A robotic mower's wheel needs an axle that joins it to a gearmotor yet can be pulled off the motor's shaft. With zero at the outer face of the motor's plate, the shaft is 8 mm thick, ends at 12 mm and carries a 3 × 3 × 10 key from 1.3 to 11.3 mm, whose top is 5.2 mm from the axis. Screw heads on the plate leave a clear radius of 11.2 mm, and the bearing housing, from 6 mm on, narrows to 10.8 mm radius before the first bearing. Two bearings of 12 mm bore sit at 15 to 20 and 26 to 31 mm, followed by a lip seal to 35 mm. The plastic wheel hub reaches from 36 to 52 mm; its socket is 12.1 mm round with flats 9.1 mm apart, and the wheel must be removable from outside. Torque peaks at 7.7 N m. The tread, centred at 45 mm, brings 88 N of weight and 40 N sideways at 100 mm radius. It gets wet; 30,000 are needed each year.

Wet grass and a running seal call for stainless steel, and 303 turns freely. The piece is turned from bar, then milled for the flats and broached for the key.

The motor end is a 20 mm collar, which leaves about 1 mm to the screw heads, 0.8 mm to the housing and enough metal round the keyway. A groove at the keyway's end takes the broach's chips. At 7.7 N m the key's flank sees around 140 MPa, acceptable for a short stall. The collar steps down to a 14 mm shoulder that touches only the bearing's inner ring.

From there the axle is 11.97 mm, so that the bearings slide on and can be bonded. Two flats, 9 mm apart and 16 mm long, drive the wheel. Bending is worst where they begin: 88 × 9 + 40 × 100 = 4.8 N m, or about 40 MPa. An M6 thread in the end takes the screw that holds the wheel.

The model, in FreeCAD:

```python
"""Axle; z = 0 at its motor end, 1 mm outside the outer face of the motor's plate.

WHEEL_FACE, BEARING_Y and AXLE_Y are measured from the middle of the mower.
"""

import FreeCAD as App
import Part
from FreeCAD import Vector

SIDES = (-1, 1)  # of the axle, for its two flats
WHEEL_FACE = 190
WEB_DEPTH = 15
HUB_DEPTH = 31
BEARING_Y = (138, 149)
AXLE_Y, AXLE_D, AXLE_COLLAR, AXLE_FLATS, SHAFT_D, AXLE_SOCKET, AXLE_THREAD = 124, 11.97, 20, 9, 8, 13, 13
KEY_WIDTH = 3
KEYWAY_TOP = 5.4
KEYWAY_RELIEF = (10.5, 1.6, 11.2)  # groove for the broach's chips: start, width, diameter
AXLE_SHOULDER, AXLE_STEP, AXLE_LENGTH = BEARING_Y[0] - AXLE_Y, WHEEL_FACE - HUB_DEPTH - AXLE_Y, WHEEL_FACE - WEB_DEPTH - AXLE_Y


def section(points):
    """A closed (radius, z) outline, to be revolved about z."""
    return Part.Face(Part.makePolygon([Vector(r, 0, z) for r, z in points + points[:1]]))


r, collar, thread = AXLE_D / 2, AXLE_COLLAR / 2, AXLE_LENGTH - AXLE_THREAD
axle = section([(SHAFT_D / 2 + 0.4, 0), (collar - 0.5, 0), (collar, 0.5), (collar, AXLE_SHOULDER - 1.5), (collar - 0.5, AXLE_SHOULDER - 1), (r + 2, AXLE_SHOULDER - 1), (r + 1, AXLE_SHOULDER), (r, AXLE_SHOULDER),
                (r, AXLE_LENGTH - 0.7), (r - 0.7, AXLE_LENGTH), (3, AXLE_LENGTH), (3, thread), (2.5, thread), (2.5, thread - 4), (0, thread - 4.9), (0, AXLE_SOCKET), (SHAFT_D / 2, AXLE_SOCKET), (SHAFT_D / 2, 0.4)])
axle = axle.revolve(Vector(0, 0, 0), Vector(0, 0, 1), 360)
for s in SIDES:
    axle = axle.cut(Part.makeBox(4, 14, 20, Vector(s * (AXLE_FLATS / 2 + 2) - 2, -7, AXLE_STEP)))
start, width, d = KEYWAY_RELIEF
axle = axle.cut(Part.makeCylinder(d / 2, width, Vector(0, 0, start)))
axle = axle.cut(Part.makeBox(KEYWAY_TOP, KEY_WIDTH, start, Vector(0, -KEY_WIDTH / 2, 0)))

result = axle.removeSplitter()
Part.show(result)
```
